Please design the end cap of a clamp's air cylinder. It closes a flat oval bore, 40 x 81 mm, with a 2 mm O-ring, and carries 2.3 kN at 8 bar. With the tube's end face as zero, the piston must be stopped 6 mm inside the tube. A 20 mm plug on the piston then reaches 8 mm past zero into the cap. A 20 x 26 x 4 mm lip seal has to close round that plug, so that the last air leaves slowly and the piston lands softly. Air comes through a G1/4 port on one short side. Four M6 tie rods pass at ±19 and ±42.5 mm, with nuts behind. An M4 earth screw is needed on a long side. Keep it within 55 x 100 mm, and 30 mm behind the tube; 2,000 a year.

Die casting in A380 gives the ribs, the air passage and the hollow boss in one shot at this volume. The spigot, seats, threads and orifice are cut afterwards.

The oval spigot reaches 6 mm into the tube; it carries the O-ring and its end face stops the piston. On its axis is a 26 mm seat, 4 mm deep, for the lip seal, then a 22 mm bore that clears the plug by 1 mm all round. That chamber leads to the port. Once the plug fills the seal, air outside it can reach the port only through a 1 mm orifice, and this slows the piston.

The chamber is closed by 4 mm of metal in a 33 mm boss, which stands 2 mm out of the 25 mm block. Ribs join the boss to the rim, and cores from both sides thin the thick places round them. The block is 50 x 95 mm, with 6.6 mm holes for the tie rods.

The part in CadQuery (millimetres):

```python
"""Rear cap."""

import math
import cadquery as cq

M4 = (4, 0.7, 3.3)
G14 = (13.157, 1.337, 11.8)
LEAD_IN = 0.4  # chamfer at the mouths of holes
COVER_W, COVER_H, COVER_R, TIE_X, TIE_Z = 50, 95, 4, 19, 42.5
COVER_T, FLOOR_T, WELL_FLOOR, OUTER_DRAFT, INNER_DRAFT = 25, 2.5, -1.8, 1, 2
RIM_X, RIM_Z, RIB_W, BOSS_D, BOSS_OUT, CORNER_X, CORNER_Z, CORNER_R = 21.5, 45, 4.4, 33, 2, 13, 26, 5
NUT_BOSS_R, RIB_SINK, CAST_R, FLOOR_R, BOSS_EDGE, WELL_R, WELL_DRAFT = 6.5, 1.5, 2, 1, 0.8, 13, 20
EJECTOR_X, EJECTOR_Z, EJECTOR_D, EJECTOR_SINK = 17.2, 30.5, 5.5, 0.4
DUCT_R, DUCT_SHOULDER = 11.5, 13.5
PORT_Z, PORT_FACE_D, PORT_SINK, PORT_THREAD, PORT_DRILL, PASSAGE_D = 10, 19, 0.8, 12, 15, 11.2
CHAMBER_D, CHAMBER_MOUTH, CHAMBER_END, TIE_CLEAR = 21, 22, 23, 6.6
CUSHION_SEAL_D = 26
CUSHION_SEAL_Z = -4
LIP_SEAL_W = 4
ORIFICE_Y, ORIFICE_D, MOUTH_END, DISH_R, DISH_FLOOR, DISH_DRAFT = 24, 1, 9, 16, -0.5, 5
SKIM_R, SKIM_HUB_D, SKIM_DEPTH = 16.8, 28, 1.5
PAD_CORE, DUCT_CORE, PORT_CORE = (19.5, 33.5, 5, 15.5), (8.8, 30.5, 4, 7), (11.5, 40.7, 4, 10)  # cored holes in the thick places: x, y, diameter, end
EARTH_Y, EARTH_FACE_D, EARTH_SINK = -34.5, 10, 0.5
EARTH_Z, EARTH_THREAD, EARTH_DRILL = 19.5, 6.5, 8.5
BORE_R = 20
BORE_FLAT = 41
SPIGOT_L = 6
SPIGOT_PLAY = 0.15
TUBE_GROOVE = (2.2, 2.6, 18.5)
TIES = [(i * TIE_X, k * TIE_Z) for i in (-1, 1) for k in (-1, 1)]


def lean(height, draft):
    """How far a drafted wall leans over a height."""
    return height * math.tan(math.radians(draft))


def oval(radius, z=0):
    """The flat oval of the cylinder, with this radius at its ends."""
    return cq.Workplane("XY", origin=(0, 0, z)).slot2D(BORE_FLAT + 2 * radius, 2 * radius, 90)


def drafted_oval(radius, start, end, draft):
    """An oval body from z = start to z = end, narrower toward its end."""
    narrow = radius - lean(abs(end - start), draft)
    return (
        oval(radius, start)
        .workplane(offset=end - start)
        .slot2D(BORE_FLAT + 2 * narrow, 2 * narrow, 90)
        .loft(ruled=True)
    )


def turned(*points):
    """A round body about Z from its half section (radius, z)."""
    return cq.Workplane("XZ").polyline(points).close().revolve(360, (0, 0, 0), (0, 1, 0)).val()


def bore(at, outward, *steps, mouth=LEAD_IN):
    """A stepped hole (diameter, depth), with a chamfered mouth."""
    points, top = [(0, 0), (steps[0][0] / 2 + mouth, 0)], mouth
    for d, depth in steps:
        points += [(d / 2, -top), (d / 2, -depth)]
        top = depth
    return turned(*dict.fromkeys(points), (0, -top)).moved(cq.Location(cq.Plane(at, normal=outward)))


def tapped(at, outward, thread, length, drilled):
    return bore(at, outward, (thread[0], length), (thread[2], drilled))


def sunk(faces, depth, draft):
    """What goes down from the top of a cover under flat faces, narrower toward its foot."""
    bodies = []
    for face in faces:
        rim = face.outerWire()
        foot = rim.offset2D(-lean(depth, draft), "intersection")[0]
        bodies.append(
            cq.Solid.makeLoft(
                [rim.moved(cq.Location((0, 0, COVER_T))), foot.moved(cq.Location((0, 0, COVER_T - depth)))], True
            )
        )
    return cq.Workplane(obj=cq.Compound.makeCompound(bodies))


def cover_pockets():
    """The room between the rim, the boss, the ribs and the port duct of a cylinder cover."""
    corner = cq.Sketch().rect(40, 40).vertices().fillet(CORNER_R).reset()
    outline = (
        cq.Sketch()
        .rect(2 * RIM_X, 2 * RIM_Z)
        .rarray(2 * (CORNER_X + 20), 2 * (CORNER_Z + 20), 2, 2)
        .face(corner, mode="s")
        .reset()
        .circle(BOSS_D / 2, mode="s")
        .rect(COVER_W, RIB_W, mode="s")
        .push([(0, -COVER_H / 2)])
        .rect(RIB_W, COVER_H, mode="s")
        .reset()
    )
    deep = [
        face.fillet2D(
            CAST_R,
            [
                v
                for v in face.Vertices()
                if not (CORNER_X - 0.1 < abs(v.X) < RIM_X - 1 and CORNER_Z - 0.1 < abs(v.Y) < RIM_Z - 1)
            ],
        )
        for face in outline
    ]

    wells = (
        sunk([face for face in deep if face.Center().y < 0], COVER_T - WELL_FLOOR, INNER_DRAFT)
        .intersect(
            drafted_oval(
                WELL_R + lean(2 * FLOOR_R, WELL_DRAFT), FLOOR_T + 2 * FLOOR_R, WELL_FLOOR - FLOOR_R, WELL_DRAFT
            )
        )
        .edges("<Z")
        .fillet(FLOOR_R)
    )

    # the ribs and pads lie lower than the rim, the boss and the nut bosses
    low = (
        cq.Sketch()
        .rect(2 * RIM_X, 2 * TIE_Z - NUT_BOSS_R)
        .push(TIES)
        .circle(NUT_BOSS_R, mode="s")
        .reset()
        .rect(2 * CORNER_X, 2 * RIM_Z)
        .clean()
        .vertices(">Y or <Y")
        .fillet(CAST_R)
        .reset()
    )
    boss = turned(
        (0, COVER_T - RIB_SINK),
        (BOSS_D / 2 + lean(RIB_SINK, 2 * INNER_DRAFT), COVER_T - RIB_SINK),
        (BOSS_D / 2, COVER_T),
        (0, COVER_T),
    )
    ejectors = (
        cq.Workplane("XY", origin=(0, 0, COVER_T - RIB_SINK))
        .rarray(2 * EJECTOR_X, 2 * EJECTOR_Z, 2, 2)
        .circle(EJECTOR_D / 2)
        .extrude(-EJECTOR_SINK)
    )

    foot = DUCT_R + 0.02 + lean(PORT_Z - WELL_FLOOR, INNER_DRAFT)
    duct = (
        cq.Workplane("XZ")
        .moveTo(0, PORT_Z)
        .circle(DUCT_R)
        .extrude(-COVER_H / 2)
        .polyline([(-foot, WELL_FLOOR), (foot, WELL_FLOOR), (DUCT_R - 0.02, PORT_Z + 1), (0.02 - DUCT_R, PORT_Z + 1)])
        .close()
        .extrude(-COVER_H / 2)
    )
    wider = 2 * lean(DUCT_SHOULDER, INNER_DRAFT)
    shoulder = (
        cq.Workplane("XY", origin=(0, (CORNER_Z + 1 + COVER_H) / 2, 0))
        .rect(2 * (CORNER_X + 1) + wider, COVER_H - CORNER_Z - 1 + wider)
        .extrude(DUCT_SHOULDER, taper=INNER_DRAFT)
    )

    return (
        sunk(deep, COVER_T - FLOOR_T, INNER_DRAFT)
        .union(sunk(low, RIB_SINK, 2 * INNER_DRAFT).cut(boss))
        .union(ejectors)
        .cut(duct)
        .cut(shoulder)
        .edges("<Z")
        .fillet(FLOOR_R)
        .union(wells)
    )


def rounded_cores(places, diameter, start, end):
    """Tapered round cores that rise from z = start, rounded at their ends."""
    return (
        cq.Workplane("XY", origin=(0, 0, start))
        .pushPoints(places)
        .circle(diameter / 2)
        .extrude(end - start, taper=INNER_DRAFT)
        .edges(">Z")
        .fillet(FLOOR_R)
    )


def cover_corings():
    """What thins a cover from the tube's side: a shallow relief, a dish under the port duct, and holes in the thick places."""
    skim_end = SKIM_DEPTH - SPIGOT_L
    hub = turned(
        (0, -SPIGOT_L),
        (SKIM_HUB_D / 2, -SPIGOT_L),
        (SKIM_HUB_D / 2 + lean(SKIM_DEPTH, DISH_DRAFT), skim_end),
        (0, skim_end),
    )
    room = drafted_oval(SKIM_R, -SPIGOT_L, skim_end, DISH_DRAFT).cut(hub).edges(">Z").fillet(FLOOR_R)

    dish = (
        cq.Sketch()
        .push([(0, (CUSHION_SEAL_D / 2 + COVER_H) / 2)])
        .rect(2 * COVER_W, COVER_H - CUSHION_SEAL_D / 2)
        .reset()
        .slot(BORE_FLAT, 2 * DISH_R, 90, mode="i")
        .circle(BOSS_D / 2, mode="s")
        .vertices("<Y")
        .fillet(CAST_R)
        .reset()
    )
    room = room.union(
        cq.Workplane("XY", origin=(0, 0, -SPIGOT_L))
        .placeSketch(dish)
        .extrude(DISH_FLOOR + SPIGOT_L, taper=DISH_DRAFT)
        .edges(">Z")
        .fillet(FLOOR_R)
    )

    for (x, y, d, end), start, ends in (
        (PAD_CORE, -1, (-1, 1)),
        (DUCT_CORE, DISH_FLOOR - 1, (1,)),
        (PORT_CORE, -1, (1,)),
    ):
        room = room.union(rounded_cores([(i * x, k * y) for i in (-1, 1) for k in ends], d, start, end))
    return room


def port_passage():
    """The cored passage from the port to the middle of a cover."""
    length = COVER_H / 2
    return turned(
        (0, 0), (PASSAGE_D / 2 - lean(length, OUTER_DRAFT), 0), (PASSAGE_D / 2, length), (0, length)
    ).moved(cq.Location(cq.Plane((0, 0, PORT_Z), normal=(0, 1, 0))))


def chamber(end):
    """The cored room in the boss of a cover, from the piston's side up to z = end."""
    return rounded_cores([(0, 0)], CHAMBER_D, -SPIGOT_L, end)


def cover_block():
    figure = cq.Sketch().rect(COVER_W, COVER_H).vertices().fillet(COVER_R).reset()
    return cq.Workplane("XY").placeSketch(figure).extrude(COVER_T, taper=OUTER_DRAFT)


def cap_boss():
    return (
        cq.Workplane("XY", origin=(0, 0, COVER_T))
        .circle(BOSS_D / 2)
        .extrude(BOSS_OUT, taper=INNER_DRAFT)
        .edges(">Z")
        .fillet(BOSS_EDGE)
    )


def cover(chamber_end):
    """The block with its pockets and cores, the oval spigot, the G1/4 port and the tie rod holes."""
    spigot = oval(BORE_R - SPIGOT_PLAY).extrude(-SPIGOT_L).faces("<Z").edges().chamfer(LEAD_IN)
    start, width, root = TUBE_GROOVE
    groove = oval(BORE_R + 1, -start - width).extrude(width).cut(oval(root, -start - width).extrude(width))
    part = (
        cover_block()
        .union(spigot)
        .cut(groove)
        .cut(cover_pockets())
        .cut(cover_corings())
        .cut(port_passage())
        .cut(chamber(chamber_end))
        .cut(bore((0, COVER_H / 2, PORT_Z), (0, 1, 0), (PORT_FACE_D, PORT_SINK), mouth=0))
        .cut(tapped((0, COVER_H / 2 - PORT_SINK, PORT_Z), (0, 1, 0), G14, PORT_THREAD, PORT_DRILL))
    )
    for x, y in TIES:
        part = part.cut(bore((x, y, 0), (0, 0, -1), (TIE_CLEAR, COVER_T)))
    return part


result = (
    cover(CHAMBER_END)
    .union(cap_boss())
    .cut(bore((0, 0, -SPIGOT_L), (0, 0, -1), (CHAMBER_MOUTH, SPIGOT_L + MOUTH_END)))
    .cut(cq.Workplane("XY", origin=(0, 0, CUSHION_SEAL_Z)).circle(CUSHION_SEAL_D / 2).extrude(LIP_SEAL_W))
    .cut(bore((0, ORIFICE_Y, DISH_FLOOR), (0, 0, -1), (ORIFICE_D, PORT_Z - DISH_FLOOR), mouth=0))
    .cut(bore((-COVER_W / 2, EARTH_Y, EARTH_Z), (-1, 0, 0), (EARTH_FACE_D, EARTH_SINK), mouth=0))
    .cut(tapped((EARTH_SINK - COVER_W / 2, EARTH_Y, EARTH_Z), (-1, 0, 0), M4, EARTH_THREAD, EARTH_DRILL))
)
```
